- One of two side walls, 30 mm apart, of a 1 t plate lifting clamp; 3,000 a year, used outdoors.
- Positions (x, y) in mm; the cam shaft is at (0, 75).
- Lifted plate: up to 22 mm thick, lying on y = 32, its edge entering from +x to x = −57.
- Jaw block, fixed inside: from x = 1.5 to −106 and from y = 0 up; the jaw's face is at y = 27.
- Cam shaft: 15.8 mm, with a 20 mm head outside.
- Lever pivot: M8 at (−62.5, 117).
- Slide pin: ends 10 mm high, reaching 4.5 mm into the wall. Its centre runs along y = 49.5 from x = −122.6 to a stop at −82.6; for assembly it goes out to −136.6.
- Spacers: 12 mm spigots, 4 mm long, at (−130, 81) and (−124, 17).
- Stop pin: 6 mm, 2.5 mm deep, at (−111.3, 73.2).
- Rating plate: 48 × 27 mm, four 2.5 mm rivets.
- The grip spreads the jaws at x = −21.5 with 12.3 kN per wall; twice that at proof.

The grip bends this wall round an open slot, so it needs depth behind the slot and thickness near it, without the weight of a thick slab. I make it 6 mm thick with a 4.5 mm rib round the throat, drop forged in 42CrMo4. Draft is 5° on the outline and 20° on the rib, with a 3 mm blend at the rib's root.

The slide pin needs a groove 5 mm deep, which would leave 1 mm of a plain 6 mm wall. The rib's stem therefore runs along behind it. The groove is 10.4 mm wide, and its inner end stops the pin. The rib also thickens the wall to 10.5 mm round the shaft's 16 mm bore.

The throat's corners have radii of 12 and 8 mm, as the bending peaks there. Spigots and stop pin sit in blind sockets with 0.2 mm of play, so the outside stays closed. The wall is welded first, then hardened with the body to 38 HRC.

The part in FreeCAD (millimetres):

```python
"""Near plate."""

import FreeCAD as App
import Part
from FreeCAD import Vector
from math import acos, atan2, cos, degrees, dist, radians, sin, sqrt, tan

SHAFT = (0, 75)
PIVOT = (-62.5, 117)
GUIDE_Z = 49.5
SPACERS = [(-130, 81), (-124, 17)]
GAP, PLATE_T, RIB_H = 30, 6, 4.5
DRAFT, RIB_DRAFT = 5, 20
EDGE_R, RIB_TOP_R, RIB_ROOT_R = 1.5, 2, 3
JAW_Z, ROOT_X = 27, -60
JAW_TIP = [(-25, 25, 25), (-1.5, 21.5, 3), (-4.5, JAW_Z - 3, 3)]
THROAT = (ROOT_X + 12, JAW_Z + 12, -12)
PLATE = [(-109, 40, 40), *JAW_TIP, THROAT, (ROOT_X + 8, 53, -8), (0.5, 75, 14), (-2, 78.5, 17), (-61.5, 117, 10), (-94, 56, 55)]
RIB = [(-160, 31, 6), (-118, -2, -35), (-59, 38, 35), (-24, 15, 7), (-47, 38, -16), (-53, 47, -10), (-1.5, 71, 15), (-0.5, 75.5, 14),
       (-61, 55.5, 35), (-116, 101, -35), (-160, 68, 6)]
GROOVE_W, GROOVE_DEPTH, GROOVE_R = 10.4, 5, 3
ENTRY_D, OVERRUN = 14.2, 14  # the slide pin's way in lies this far beyond its stroke
SPIGOT_D = 12
SPIGOT_L = 4
STOP_D, STOP_L = 6, 35  # ISO 8734 6 x 35, shut in between the plates; the lever snaps on to it
SOCKET_PLAY = 0.2  # round and under the spigots and the stop pin
TAIL = (-28, 20)
SHAFT_D = 16
PLAY = 0.1
EDGE = 0.5
LINK = 105
PIN_PLAY = 0.15
SLIDE_BORE = 14
STROKE = 40
LEVER_L = 61
LEVER_TILT = 18
BOW_BOTTOM = -23.5
SCREW_HOLE = 8.2
TAG = (-94.7, 96.2)
TAG_TILT = 22
RIVET_GRID = (41, 19)
RIVET_D = 2.5
RIVET_L = 4


def turned(point, angle, origin=(0, 0)):
    c, s = cos(radians(angle)), sin(radians(angle))
    return origin[0] + c * point[0] - s * point[1], origin[1] + s * point[0] + c * point[1]


def bearing(start, end):
    return degrees(atan2(end[1] - start[1], end[0] - start[0]))


TAIL_AT = turned(TAIL, 0, SHAFT)
SLIDE = (TAIL_AT[0] - sqrt(LINK**2 - (TAIL_AT[1] - GUIDE_Z) ** 2), GUIDE_Z)
ENTRY = (SLIDE[0] - OVERRUN, GUIDE_Z)
GROOVE = (ENTRY[0] - ENTRY_D / 2 - EDGE, SLIDE[0] + STROKE + (SLIDE_BORE - PIN_PLAY) / 2)
LEVER_STOP = turned((1 - LEVER_L, BOW_BOTTOM - STOP_D / 2 - PLAY), LEVER_TILT, PIVOT)
STOP_DEPTH = (STOP_L - GAP) / 2 + SOCKET_PLAY
RIVETS = [turned((i * RIVET_GRID[0] / 2, j * RIVET_GRID[1] / 2), TAG_TILT, TAG) for i in (-1, 1) for j in (-1, 1)]


def arc_points(arcs):
    """Where each arc of an outline starts, is halfway and ends, between the tangents to its neighbours."""
    normals = [bearing(a, b) - degrees(acos((a[2] - b[2]) / dist(a[:2], b[:2]))) for a, b in zip(arcs, arcs[1:] + arcs[:1])]
    points = []
    for i, (x, y, r) in enumerate(arcs):
        sweep = (normals[i] - normals[i - 1]) % (360 if r > 0 else -360)  # hollow arcs run clockwise
        points.append([turned((r, 0), normals[i - 1] + part * sweep, (x, y)) for part in (0, 0.5, 1)])
    return points


def outline(arcs, z=0):
    points = [[Vector(x, y, z) for x, y in arc] for arc in arc_points(arcs)]
    edges = []
    last = points[-1][2]
    for start, middle, end in points:
        edges.append(Part.LineSegment(last, start).toShape())
        edges.append(Part.Arc(start, middle, end).toShape())
        last = end
    return Part.Wire(edges)


def drafted(arcs, z, height, draft):
    """An outline raised from z, its walls leaning inwards by the draft angle."""
    inset = height * tan(radians(draft))
    top = [(x, y, r - inset) for x, y, r in arcs]
    return Part.makeLoft([outline(arcs, z), outline(top, z + height)], True, True)


def forged_plate():
    """The near side plate before it is drilled and grooved; its inner face is on XY."""
    plate = Part.makeBox(400, 400, PLATE_T, Vector(-200, -200, 0))
    plate = plate.fuse(drafted(RIB, PLATE_T, RIB_H, RIB_DRAFT))
    rib_top = [e for e in plate.Edges if e.BoundBox.ZMin > PLATE_T + RIB_H - 0.1]
    plate = plate.makeFillet(RIB_TOP_R, rib_top)
    root_zone = App.BoundBox(-199, -199, PLATE_T - 0.1, 199, 199, PLATE_T + 0.1)
    rib_root = [e for e in plate.Edges if root_zone.isInside(e.CenterOfMass)]
    plate = plate.makeFillet(RIB_ROOT_R, rib_root)
    plate = plate.common(drafted(PLATE, 0, 2 * PLATE_T, DRAFT))
    rim = [e for f in plate.Faces if f.BoundBox.ZMin < 1 for e in f.Edges if e.BoundBox.ZMin > 1]
    return plate.makeFillet(EDGE_R, rim)


def side_plate():
    groove = Part.makeBox(GROOVE[1] - GROOVE[0], GROOVE_W, GROOVE_DEPTH, Vector(GROOVE[0], GUIDE_Z - GROOVE_W / 2, 0))
    groove = groove.makeFillet(GROOVE_R, [e for e in groove.Edges if e.BoundBox.ZLength > 1])
    stop_socket = Part.makeCylinder((STOP_D + SOCKET_PLAY) / 2, STOP_DEPTH, Vector(*LEVER_STOP, 0))
    plate = forged_plate().cut(groove).cut(stop_socket)
    for place, d in ((SHAFT, SHAFT_D), (PIVOT, SCREW_HOLE)):
        plate = plate.cut(Part.makeCylinder(d / 2, 2 * PLATE_T + 2, Vector(*place, -1)))
    return plate


rivet_holes = [Part.makeCylinder(RIVET_D / 2, RIVET_L, Vector(*place, PLATE_T - RIVET_L)) for place in RIVETS]
spigot_sockets = [
    Part.makeCylinder((SPIGOT_D + SOCKET_PLAY) / 2, SPIGOT_L + SOCKET_PLAY, Vector(*place, 0))
    for place in SPACERS
]

result = side_plate()
for hole in rivet_holes + spigot_sockets:
    result = result.cut(hole)
Part.show(result)
```
